Please design the rear housing of a servo motor, 57 mm across and 49.5 mm long, 500 a year. Distances run from its front face; 90° is up.

- Stator stack: 53.98 mm, enters to 14.5 mm. Its connection board, 51 mm outside and 31.8 inside, has live tails to 23.3 mm, which need 2 mm to metal.
- Rear bearing: 22 × 7 mm, front face at 23 mm, free to slide, with a 1.2 mm wave washer (30 N) behind. It carries 14 N radially. The shaft behind it is 7.8 mm.
- Resolver stack: 53.98 mm, from 38.5 mm, bonded. Its winding reaches forward to 34 mm, and six terminal pins, 23.9 mm above the axis and up to 5.8 mm either side, to 31.7 mm.
- Rear cover: spigot 53.96 × 1.7 mm.
- Four M3 tie screws on a 48 mm circle at 45°; one 2 mm dowel at radius 24.5, 260°.
- Ten leads leave upward through a rubber grommet, centred at 26.5 mm. Its lower lip, 16 mm across, hangs 2 mm into the housing. A junction box is held by two M3 screws at 29.1 mm, 12.5 mm either side.

One web across a tube does most of the work: it carries the bearing, parts motor from resolver, and takes the box screws. Aluminium 6061 is turned from bar, with stator seat, bearing seat and outside in one chucking, because the two seats centre the rotor. The resolver's side follows.

The stator seat is 54 mm and runs to 15.5 mm, 1 mm past the stack, so stack height can vary. The bearing bore is 8.2 mm deep for ring and washer, and ends on a 1.3 mm wall with a 12 mm hole for the shaft.

Round the bearing's boss, a milled ring sinks the web to 25.7 mm, which leaves 2.4 mm behind the live tails. The boss is 27 mm across, 2.4 mm smaller in radius than the board's bore.

A 17.4 mm square window lets the leads out. It also makes room for the grommet's lip and for the terminal pins, which reach 0.8 mm past the web's rear face. The box screws stand beside it in the web's thick part, on 5 mm spot faces.

The part in build123d (millimetres):

```python
"""Rear housing. It is built with its front face on z = 0, z toward the rear and y up.

Names that end in _X are distances from the motor's mounting face, 62.5 mm ahead of the front face; BOX_SPOT_Z is a height above the axis.
"""

import math
from build123d import *

PITCH = {2.5: 0.45, 3: 0.5, 4: 0.7}
CLEAR = {2.5: 2.9, 3: 3.4, 4: 4.5}
LEAD = 0.3  # lead-in of the bores, and chamfer of the outside's ends
BODY_D = 57
HOUSING_X = 62.5
COVER_X = 112
SCREW_R = 24  # circle of the tie screws
INNER_D, STATOR_D = 53, 54  # free bore, and seat of the laminations
SHEET, STACK_SHEETS, STACK_X = 0.5, 120, 17  # the stator stack, built to height within half a sheet
STACK_L = SHEET * STACK_SHEETS
STACK_END_X = STACK_X + STACK_L
STACK_ROOM = 1  # between the stack and the rear housing's shoulder
DOWEL_D = 2
DOWEL_R = 24.5
DOWEL_ANGLE = 260
RELIEF_ID = 27
RELIEF_OD = 51.4
REAR_RELIEF_X = 88.2
BEARING_D = 22
MOTOR_BEARING = (8, 12.5, 7)  # bore, inner ring's outside, width
WAVE_HIGH = 1.2
REAR_BEARING_X = 85.5
WAVE_X = REAR_BEARING_X + MOTOR_BEARING[2]
WEB_END_X = 95
WEB_HOLE_D = 12
RESOLVER_X = 101
LEAD_WINDOW, LEAD_WINDOW_R, LEAD_WINDOW_FLOOR, GROMMET_X = 17.4, 3.5, 17, 89
BOX_SCREW_X, BOX_SCREW_Y, BOX_SPOT_D, BOX_SPOT_Z, BOX_TAP = 91.6, 12.5, 5, 24.2, 7.5
UP = (Align.CENTER, Align.CENTER, Align.MIN)


def polar(r, angle):
    return r * math.cos(math.radians(angle)), r * math.sin(math.radians(angle))


TIES = [polar(SCREW_R, 45 + 90 * k) for k in range(4)]
DOWEL = polar(DOWEL_R, DOWEL_ANGLE)


def step(d, z0, z1, mode=Mode.ADD):
    """A round step from z0 to z1, at each place that is active."""
    with Locations((0, 0, z0)):
        Cylinder(d / 2, z1 - z0, align=UP, mode=mode)


def bore(d, z0, z1):
    step(d, z0, z1, Mode.SUBTRACT)


def tapped(d, depth):
    """A blind thread down from z = 0, drilled three pitches deeper."""
    bore(d, -depth, 0)
    bore(d - PITCH[d], -depth - 3 * PITCH[d], 0)


def rims(body, *rings):
    """The round edges about the z axis, each given by diameter and height."""
    about_z = body.edges().filter_by(GeomType.CIRCLE).filter_by(lambda e: math.hypot(e.arc_center.X, e.arc_center.Y) < 1e-3)
    return [e for e in about_z for d, z in rings if abs(2 * e.radius - d) < 1e-3 and abs(e.arc_center.Z - z) < 1e-3]


def relief(z0, z1):
    """A ring-shaped room round a bearing's boss."""
    with BuildSketch(Plane.XY.offset(z0)) as ring:
        Circle(RELIEF_OD / 2)
        Circle(RELIEF_ID / 2, mode=Mode.SUBTRACT)
    extrude(ring.sketch, amount=z1 - z0, mode=Mode.SUBTRACT)


length, web, window_z = COVER_X - HOUSING_X, REAR_BEARING_X - HOUSING_X, GROMMET_X - HOUSING_X
with BuildPart() as housing:
    step(BODY_D, 0, length)
    bore(STATOR_D, 0, STACK_END_X + STACK_ROOM - HOUSING_X)
    bore(INNER_D, 0, web)
    bore(BEARING_D, 0, WAVE_X + WAVE_HIGH - HOUSING_X)
    bore(WEB_HOLE_D, 0, length)
    bore(INNER_D, WEB_END_X - HOUSING_X, length)
    bore(STATOR_D, RESOLVER_X - HOUSING_X, length)
    chamfer(rims(housing, (BODY_D, 0), (BODY_D, length), (STATOR_D, 0), (STATOR_D, length), (BEARING_D, web)), LEAD)
    relief(web, REAR_RELIEF_X - HOUSING_X)
    with Locations(TIES):
        bore(CLEAR[3], web, WEB_END_X - HOUSING_X)
    with Locations(DOWEL):
        bore(DOWEL_D, web, WEB_END_X - HOUSING_X)
    with BuildSketch(Plane.XZ.offset(-LEAD_WINDOW_FLOOR)):  # the leads' way into the box
        with Locations((0, window_z)):
            RectangleRounded(LEAD_WINDOW, LEAD_WINDOW, LEAD_WINDOW_R)
    extrude(amount=-BODY_D / 2, mode=Mode.SUBTRACT)
    with Locations([Location((side * BOX_SCREW_Y, BOX_SPOT_Z, BOX_SCREW_X - HOUSING_X), (-90, 0, 0)) for side in (-1, 1)]):
        bore(BOX_SPOT_D, 0, BOX_SPOT_D)
        tapped(3, BOX_TAP)

result = housing.part
```
